This part closes a greased gearbox in a window-cleaning robot and completes the seats of its motor. x and z (up from the glass) are in mm; depth runs outward from the joint with the case, a plane through the motor's axis.

- Motor axis at z = 40.6. Body from x = −3.1 to 27.4, 18.3 high, reaching depth 12.1; nose 6.2 and tail 10 across. It needs cooling air.
- Worm bearing, 6 across and 3 wide, from x = 55.8.
- Steel gear pins, 2 across: at (37.0, 23.1) to depth 3.9, and (48.6, 28.0) to depth 5.9. They must stay parallel.
- Gears reach depth 2, the worm 4.2.
- Case: slots 2.44 wide and 0.5 longer, at (6.9, 27) along x and (44.3, 49.8) along z; pilot holes of 1.75 at (−1, 27), (14.8, 27), (33.6, 49.8), (55, 49.8).
- Chassis boss at x = 66, depth 6.5, seat at z = 25; a spigot on it, 4.8 across and 2.3 high, takes the screw.
- Chassis floor at z = 13, under a foam gasket 2 thick: it closes the gearbox from below.
- 40,000 a year.

Motor and worm bearing lie on the joint, so the cover carries the other half of each round seat. It is moulded in ABS and draws square to the joint, without slides.

Its inner face lies at depth 5.5, which clears the worm by 1.3 mm. The motor reaches 12.1 mm, so it lies in an open window. That keeps the cover shallow and lets air reach the motor, while walls still shut in the grease.

Four close round fits would fight over the scatter between two mouldings. The two gear pins therefore place the cover, in bores of 2.08 mm. Two pegs, 2.34 mm at their tips, enter the case's slots. Each slot fixes only one direction: the first lines up the motor's seats in height, the second the bearing's shoulders along x.

The pin bosses also stop the gears endwise. Four screws close the joint, and a slotted foot reaches the chassis boss.

The part in build123d (millimetres):

```python
"""Gear cover. y runs outward; the joint with the case, depth 0, lies at y = 36.5."""

import math
from build123d import *

THIN = 1.6
FINE_DRAFT = 0.6
LEAD_IN, GRIP = 0.4, 2.9  # chamfer of a bore, and the length of the locating pegs
SMALL_CLEAR = 2.6
SMALL_BOSS = 4.8
AXLE_Z = 18
BELT_PITCH = 5
BELT_TEETH = 40
PULLEY_TEETH = 18
END_PLAY = 0.2
MOTOR_Y = 36.5
GEAR_COVER_Y = 42
CASE_Z = 14.3
CASE_WALL = 1.9
GEARBOX_FROM = 19.3
GEARBOX_TO = 58.8
GEARBOX_Z = 45.4
MODULE = 0.6
WHEEL_TEETH, PINION_TEETH, STEP_TEETH, OUTPUT_TEETH = 30, 12, 30, 24  # 30 x 2.5 x 2 = 150 to 1
STEP_FROM = 27
STEP_W = 7
WHEEL_W = 4
STEP_ANGLE = 28
WHEEL_ANGLE = 23
GEAR_PIN_D = 2
GEAR_PIN_L = 24
STEP_PIN_FROM = 16.4
WHEEL_PIN_FROM = 18.4
WORM_D = 7.2
BEARING_D = 6
BEARING_W = 3
CRADLE_X = 54.5
CRADLE_Z = 36.2
MOTOR_X = 27.4
MOTOR_L = 30.5
MOTOR_FLATS = 18.3
MOTOR_NOSE_D, MOTOR_TAIL_D = 6.2, 10
FOOT_TAB_Z, FOOT_TAB_T, DRIVE_FEET = 25, 2.6, [(-55.5, 0), (58, 0), (66, 43)]
GEAR_COVER_SCREWS = [(-1, 27), (14.8, 27), (33.6, 49.8), (55, 49.8)]
GEAR_COVER_PINS, PIN_D = [(6.9, 27), (44.3, 49.8)], 2.4
GEAR_PIN_PLAY = 0.08
WHEELBASE = (BELT_TEETH - PULLEY_TEETH) * BELT_PITCH / 2
PULLEY_AT, ROAD_WHEEL_AT, IDLER_AT = [(x * WHEELBASE / 2, AXLE_Z) for x in (1, 0, -1)]
WHEEL_TO = MOTOR_Y + WHEEL_W / 2
BASE = (Align.CENTER, Align.CENTER, Align.MIN)
CUT = Mode.SUBTRACT


def level(z):
    return Plane.XY.offset(z)


def across(y):
    """A plane square to the axles: it is sketched in x and z, and a positive extrusion goes inboard."""
    return Plane.XZ.offset(-y)


def lean(height, draft=FINE_DRAFT):
    return abs(height) * math.tan(math.radians(draft))


def polar(r, degrees, centre=(0, 0)):
    return centre[0] + r * math.cos(math.radians(degrees)), centre[1] + r * math.sin(math.radians(degrees))


def peg(d, root, tip, mode=Mode.ADD, draft=FINE_DRAFT):
    """A drafted boss, or a cored hole, along z: d across at its tip."""
    radii = [d / 2 + lean(tip - root, draft), d / 2]
    with Locations((0, 0, min(root, tip))):
        Cone(*(radii if tip > root else radii[::-1]), abs(tip - root), align=BASE, mode=mode)


def rod(d, start, end, mode=Mode.ADD):
    with Locations((0, 0, min(start, end))):
        Cylinder(d / 2, abs(end - start), align=BASE, mode=mode)


def bore(d, mouth, bottom, drafted_for=0):
    """A hole along z with its lead-in; it is d across from the depth at which its draft ends."""
    inward = math.copysign(1, bottom - mouth)
    if drafted_for < abs(bottom - mouth):
        rod(d, mouth, bottom, CUT)
    if drafted_for:
        peg(d, mouth, mouth + inward * drafted_for, CUT)
    peg(d + 2 * lean(max(drafted_for - LEAD_IN, 0)), mouth, mouth + inward * LEAD_IN, CUT, 40)


def drafted(outline, plane, depth, mode=Mode.ADD, draft=FINE_DRAFT):
    """An outline, laid on the plane and extruded to either side, narrowing as it goes."""
    with BuildPart(mode=Mode.PRIVATE) as tool:
        extrude(outline, abs(depth), taper=draft)
    add(plane * (tool.part if depth > 0 else tool.part.mirror(Plane.XY)), mode=mode)


def block(w, l, root, tip, r=0, mode=Mode.ADD, draft=FINE_DRAFT):
    """A drafted rib, pad or pocket along z: w by l at its root."""
    with BuildSketch() as outline:
        RectangleRounded(w, l, r) if r else Rectangle(w, l)
    drafted(outline.sketch, level(root), tip - root, mode, draft)


STEP_AT = polar(MODULE * (PINION_TEETH + OUTPUT_TEETH) / 2, STEP_ANGLE, PULLEY_AT)
WHEEL_AT = polar(MODULE * (PINION_TEETH + STEP_TEETH) / 2, WHEEL_ANGLE, STEP_AT)
WORM_Z = WHEEL_AT[1] + (MODULE * WHEEL_TEETH + WORM_D) / 2
BEARING_X = GEARBOX_TO - BEARING_W
GEAR_PINS = [(STEP_AT, STEP_PIN_FROM), (WHEEL_AT, WHEEL_PIN_FROM)]
MOTOR_ROOM = (MOTOR_X - MOTOR_L - 0.3, MOTOR_X + 0.1, WORM_Z - MOTOR_FLATS / 2 - 0.2, WORM_Z + MOTOR_FLATS / 2 + 0.2)
GEAR_ROOM = [(GEARBOX_FROM, GEARBOX_TO, 0, MOTOR_ROOM[2] - CASE_WALL), (MOTOR_ROOM[1] + CASE_WALL, GEARBOX_TO, 0, CRADLE_Z),
             (MOTOR_ROOM[1] + CASE_WALL, CRADLE_X, 0, GEARBOX_Z)]
GEARBOX = [MOTOR_ROOM, (GEARBOX_FROM, GEARBOX_TO, 0, GEARBOX_Z)]


def gearbox_outline(rooms, grow=0):
    with BuildSketch() as outline:
        for x0, x1, z0, z1 in rooms:
            z0 = max(z0 - grow, CASE_Z if grow else 0)
            with Locations((x0 - grow, z0)):
                Rectangle(x1 - x0 + 2 * grow, z1 + grow - z0, align=Align.MIN)
    return outline.sketch


def motor_seats(mode=CUT):
    """Half-round seats for the motor's nose and tail and for the worm's bearing, on the plane where case and cover meet."""
    with Locations(Plane(origin=(0, MOTOR_Y, WORM_Z), z_dir=(1, 0, 0)).location):
        rod(MOTOR_NOSE_D + 0.04, MOTOR_X - 1, MOTOR_X + 3, mode)
        rod(MOTOR_TAIL_D + 0.04, MOTOR_ROOM[0] - 3, MOTOR_ROOM[0] + 1, mode)
        rod(BEARING_D, BEARING_X - 0.03, GEARBOX_TO + 0.03, mode)
        rod(BEARING_D - 1.4, CRADLE_X - 1, GEARBOX_TO + 0.5, mode)  # its shoulders touch the outer ring only


def foot_tab(x, y, wall_x, root):
    """A slotted foot that runs along the wall from y = root past its screw."""
    tip = y + math.copysign(4.5, y - root)
    outer = x + math.copysign(5, x - wall_x)
    with Locations(Location(((outer + wall_x) / 2, 0, FOOT_TAB_Z + FOOT_TAB_T / 2), (-90, 0, 0))):
        block(abs(outer - wall_x), FOOT_TAB_T + 2 * lean(y - root), root, tip)
    with BuildSketch(level(FOOT_TAB_Z - 1)) as slot:
        with Locations((x, tip)):
            SlotCenterToCenter(9, SMALL_BOSS + 0.3, rotation=90)
    extrude(slot.sketch, FOOT_TAB_T + 2, mode=CUT)


def on_axles(points):
    """Places whose z points outboard, at these (x, z)."""
    return Locations(*[Location((x, 0, z), (-90, 0, 0)) for x, z in points])


def gear_cover_rooms(mode=CUT):
    """The gears are shut in; the motor lies in a window, and the fan's exhaust cools it."""
    drafted(gearbox_outline([MOTOR_ROOM]), across(MOTOR_Y), MOTOR_Y - GEAR_COVER_Y - CASE_WALL, mode)
    drafted(gearbox_outline(GEAR_ROOM), across(MOTOR_Y), MOTOR_Y - GEAR_COVER_Y, mode)
    motor_seats(mode)


top = GEAR_COVER_Y + CASE_WALL
with BuildPart() as cover:
    drafted(gearbox_outline(GEARBOX, CASE_WALL - 0.1), across(MOTOR_Y), MOTOR_Y - top)
    with on_axles(GEAR_COVER_SCREWS + GEAR_COVER_PINS):
        peg(SMALL_BOSS + 1.6, MOTOR_Y, MOTOR_Y + CASE_WALL)
    with on_axles(GEAR_COVER_PINS):  # they line up the halves of each seat
        peg(PIN_D - 0.06, MOTOR_Y, MOTOR_Y - GRIP)
    foot_tab(*DRIVE_FEET[2], GEARBOX_TO + 1, MOTOR_Y)
    gear_cover_rooms()
    drafted(gearbox_outline([(CRADLE_X + THIN, GEARBOX_TO, CRADLE_Z + THIN, GEARBOX_Z)]), across(top), top - MOTOR_Y - BEARING_D / 2 - THIN, CUT)
    with on_axles(GEAR_COVER_SCREWS):
        rod(SMALL_CLEAR, MOTOR_Y, MOTOR_Y + CASE_WALL, CUT)
    for (at, start), end in zip(GEAR_PINS, (STEP_FROM + STEP_W + END_PLAY, WHEEL_TO + END_PLAY)):
        with on_axles([at]):
            peg(GEAR_PIN_D + 2 * THIN, GEAR_COVER_Y, end)
            bore(GEAR_PIN_D + GEAR_PIN_PLAY, end, start + GEAR_PIN_L + END_PLAY)

result = cover.part
```
